One bush for three places in a servo, so 150,000 a year for 50,000 servos. Each is pressed into a moulded glass-filled nylon seat and holds a hardened steel end.

In two places a 1.995 mm pivot, 2.2 mm long, turns at up to 720 rpm and presses with up to about 150 N at stall. In the third, a still 2.0 mm pin reaches 2.1 mm in and presses with up to about 400 N.

Zero is the mouth, flush with the nylon face. There are 2.4 mm of depth to use. The nylon round it allows an outside diameter up to 5.5 mm, and each seat has a lead-in at its mouth, up to 0.3 mm deep. Shafts are fitted blind as the cover closes, so they must find their way in. Grease is put in once, at assembly.

Hardened steel turning straight in glass-filled nylon would wear the seat, so the bush is brass, C360, which runs well with greased steel and cuts fast on an automatic lathe. It is turned, knurled and reamed in one chucking, so the bore stays true to the outside.

The bore is 2.01 mm: 0.015 mm of play on the pivots and at most 0.01 mm on the pin. The outside is 5 mm and the length 2.4 mm. The seat's lead-in and the bush's own chamfer each take 0.3 mm from the length that bears, which leaves 1.8 mm. The heaviest load then spreads to 400 / (5 × 1.8) = 44 MPa on the nylon, where the bare 2 mm pin would give at least 400 / (2 × 2.1) = 95 MPa.

A 0.3 mm lead-in at the mouth catches shafts that arrive blind. The other end is chamfered by 0.3 mm outside, to start straight in its seat, and the knurl keeps the bush from turning there.

The model, in FreeCAD:

```python
"""Pin bush. Its mouth lies at z = 0."""

import math
import FreeCAD as App
import Part
from FreeCAD import Vector

LEAD_IN = 0.3
PIN_D = 2.0
PIN_PLAY = 0.01
BUSH_D, BUSH_BORE, BUSH_L = 5.0, PIN_D + PIN_PLAY, 2.4  # all bushes are knurled outside, and drawn plain


def funnel(d, lead_in=LEAD_IN, angle=90):
    """The lead-in of a bore of d: its mouth lies at z = 0, and it narrows toward +z."""
    return Part.makeCone(d / 2 + lead_in, d / 2, lead_in / math.tan(math.radians(angle / 2)))


bush = Part.makeCylinder(BUSH_D / 2, BUSH_L)
bush = bush.makeChamfer(LEAD_IN, [e for e in bush.Edges if abs(e.CenterOfMass.z - BUSH_L) < 1e-4])
bush = bush.cut(Part.makeCylinder(BUSH_BORE / 2, BUSH_L + 2, Vector(0, 0, -1)))
bush = bush.cut(funnel(BUSH_BORE))

result = bush.removeSplitter()
Part.show(result)
```
